Please design the pressure tube that houses an underwater vehicle's electronics. Rated depth is 40 m. The crew must be able to see status lights and any water inside.

Each end takes the same flange:
- a piston of 205.95 mm that reaches 36 mm into the tube;
- two O-rings of 3.53 mm cord in grooves of 200.6 mm diameter, 12 and 25 mm in from the tube's end;
- a groove for a 2.6 mm locking cord, 5.5 mm in from the end, half of which must lie in your part. The cord is fed in from outside, up and to one side.

The flanges' lips are 300 mm apart. The cradles outside are made for a standard 8.5 inch (215.9 mm) diameter. An electronics tray 202 mm across must slide through. Two a year.

Clear cast acrylic answers the wish to see inside, and 215.9 x 203.2 mm is a stock tube. Only the ends need turning.

Each mouth is bored to 206.2 mm. That leaves 0.125 mm round the piston and squeezes the O-rings from 3.53 to 2.8 mm, about 21 %. The wall there is 4.85 mm, the thinnest that sees pressure: 0.39 MPa × 108 / 4.85 = 8.7 MPa, under acrylic's long-term 10.

The cord's groove cuts the wall to 3 mm, but it lies outside the seals, where water stands on both sides. It still carries the water's push on the end, through the flange's lip: 0.39 MPa × π × 103.1² = 13 kN, over the 1,950 mm² that groove and notch leave, is 6.7 MPa, also under 10.

O-rings must not scrape over that groove. So the last few millimetres are opened to 208 mm, and the rings first touch the tube on a 20 degree ramp behind the groove.

A 20 mm wide notch at each end, at 45 degrees, lets the cord in. It also stays outside the seals.

The part in FreeCAD (millimetres):

```python
"""Main tube, along z from the middle of its length. In the vehicle -y is up."""

import FreeCAD as App
import Part
from FreeCAD import Vector
from math import radians, tan

SIDES = (-1, 1)
HULL_OD, HULL_BORE, HULL_L, HULL_MOUTH = 215.9, 203.2, 300, 206.2
HULL_FLANGE = dict(lip=6, piston=205.95, length=42, lock=11.5, land=208)
LEAD_ANGLE = 20
TUBE_EDGE, TUBE_STEP_ANGLE = 0.3, 30
LOCK_W = 3.15
LOCK_DEPTH = 1.45
NOTCH_W, NOTCH_R, NOTCH_ANGLE = 20, 4, -45  # where the cord is fed in, up and outward


def section(points):
    """Half a section (r, z), to revolve about z."""
    corners = [Vector(r, 0, z) for r, z in points]
    return Part.Face(Part.makePolygon(corners + corners[:1]))


def lock_z(length, flange):
    """Where the locking cord lies, from the middle of the tube."""
    return length / 2 + flange["lip"] - flange["lock"]


def lock_r(flange):
    return (flange["piston"] + flange["land"]) / 4


def tube_half(od, bore, length, mouth, flange):
    """One end of a tube's wall, from the middle of the bore outward. The land that holds the cord's groove and notch is wider than the
    O-rings, which first touch the tube on the ramp behind the groove."""
    end, land = length / 2, flange["land"] / 2
    seat, groove = end - (flange["length"] - flange["lip"]) - 1, lock_z(length, flange) - LOCK_W / 2
    step, ramp = (mouth - bore) / 2 / tan(radians(TUBE_STEP_ANGLE)), (land - mouth / 2) / tan(radians(LEAD_ANGLE))
    return [(bore / 2, seat - step), (mouth / 2, seat), (mouth / 2, groove - ramp), (land, groove), (land, end - TUBE_EDGE),
            (land + TUBE_EDGE, end), (od / 2, end)]


def tube(od, bore, length, mouth, flange, notches):
    half, lock = tube_half(od, bore, length, mouth, flange), lock_z(length, flange)
    profile = section(half + [(r, -z) for r, z in reversed(half)])
    wall = profile.revolve(Vector(0, 0, 0), Vector(0, 0, 1), 360)
    for s in SIDES:
        wall = wall.cut(Part.makeCylinder(lock_r(flange) + LOCK_DEPTH, LOCK_W, Vector(0, 0, s * lock - LOCK_W / 2)))
    for angle in notches:
        for s in SIDES:
            z = s * (lock - LOCK_W / 2 + NOTCH_W / 2)
            notch = Part.makeBox(od, NOTCH_W, NOTCH_W, Vector(0, -NOTCH_W / 2, z - NOTCH_W / 2))
            notch = notch.makeFillet(NOTCH_R, [e for e in notch.Edges if e.BoundBox.XLength > od / 2])
            wall = wall.cut(notch.rotated(Vector(0, 0, 0), Vector(0, 0, 1), angle))
    return wall.removeSplitter()


HULL_TUBE = (HULL_OD, HULL_BORE, HULL_L, HULL_MOUTH, HULL_FLANGE)
HULL_NOTCHES = [NOTCH_ANGLE]

result = tube(*HULL_TUBE, HULL_NOTCHES)
Part.show(result)
```
